- Two of these clamp round a robot's elbow hub and carry a rod that holds up a cable.
- The hub is 125 mm across at its end face and painted. Its casting draft widens it to 126 mm under the middle of the band. About 30 mm of its length is free.
- A rubber strip, 2 mm thick and 24 wide, lies between band and hub.
- On one half of each pair a steel tube, 16 mm across with a 2 mm wall, stands radially at the crown.
- The tube carries up to 30 N across its end, 416 mm from the hub's centre, in the band's plane.
- The angle round the hub is set at assembly and must then hold, without marking the paint.
- Both halves should be the same blank.
- 300 a year.

The rod's foot is 69.5 mm from the hub's centre, so the load makes 30 × 346.5 = 10,400 N mm there. If one side of the band took all of it, a strip 24 by 5 mm would see 10,400 / 100 = 104 MPa. S355 stands that, and it welds well to the tube.

The strip is laser-cut, its ears are bent and its middle is rolled to an inside radius of 64.5 mm: the 62.5 of the hub's end and the rubber's 2. Under the band the hub's draft adds 0.2 to 0.8 mm to that; the rubber gives, and the halves stand a little further apart. The rolled part covers 152 degrees. A 4 mm flat and a 7.5 mm inside bend lead to each ear, so that bending and rolling don't run into each other.

The ears stop 2.2 mm short of the middle plane. Two halves thus face each other across 4.5 mm, and the screws squeeze the rubber before the ears can meet. Each ear has a 5.5 mm hole for an M5 screw, 87 mm from the centre. At 24 mm wide the band stays inside the free 30.

The screws must be set to 0.8 N m. Each then pulls with about 800 N, 22 mm outside the strip's middle where the rolled part ends, which makes 800 × 22 / 100 = 176 MPa. Even with the tube's 104 MPa on top, that is 280 MPa, and S355 yields at 355. The 5 N m or more that an M5 usually gets would bend the ears.

The cable's load turns the band with 30 × 416 = 12,500 N mm. The two screws press each half on the hub with 1,600 N. If the friction of rubber on paint is 0.3, the two halves hold 0.3 × 3,200 × 62.5 = 60,000 N mm, over four times as much.

CAD program (CadQuery, mm):

```python
"""Band half."""

from math import cos, radians, sin
import cadquery as cq

BAND_W = 24
BAND_T = 5
BAND_R = 64.5
BAND_ARC = 76
BAND_EAR = 95
BAND_SCREW = 87
CLEAR = {2: 2.4, 2.5: 2.9, 3: 3.4, 4: 4.5, 5: 5.5, 6: 6.6, 8: 9, 10: 11, 12: 13, 14: 16}
SIDES = (-1, 1)

BAND_FLAT, BAND_BEND = 4, 7.5  # between the rolled part and each ear: a flat, and the bend's inside radius
BAND_GAP = BAND_R * cos(radians(BAND_ARC)) - BAND_FLAT * sin(radians(BAND_ARC)) - (BAND_T + BAND_BEND) * (1 - cos(radians(BAND_ARC)))
BAND_SCREWS = [(k * BAND_SCREW, 0) for k in SIDES]

middle = BAND_R + BAND_T / 2
s, c = sin(radians(BAND_ARC)), cos(radians(BAND_ARC))
ear_y = BAND_GAP + BAND_T / 2
rolled_x, rolled_y = middle * s, middle * c
flat_x, flat_y = rolled_x + BAND_FLAT * c, rolled_y - BAND_FLAT * s
bend_x = flat_x + (BAND_BEND + BAND_T / 2) * s

path = (
    cq.Workplane("XY")
    .moveTo(BAND_EAR, ear_y)
    .lineTo(bend_x, ear_y)
    .tangentArcPoint((flat_x, flat_y), relative=False)
    .lineTo(rolled_x, rolled_y)
    .threePointArc((0, middle), (-rolled_x, rolled_y))
    .lineTo(-flat_x, flat_y)
    .tangentArcPoint((-bend_x, ear_y), relative=False)
    .lineTo(-BAND_EAR, ear_y)
    .wire()
)
band = cq.Workplane("YZ", origin=(BAND_EAR, ear_y, 0)).rect(BAND_T, BAND_W).sweep(path)

screws = (
    cq.Workplane("XZ", origin=(0, BAND_GAP + BAND_T + 1, 0))
    .pushPoints(BAND_SCREWS)
    .circle(CLEAR[5] / 2)
    .extrude(BAND_T + 2)
)

result = band.cut(screws)
```
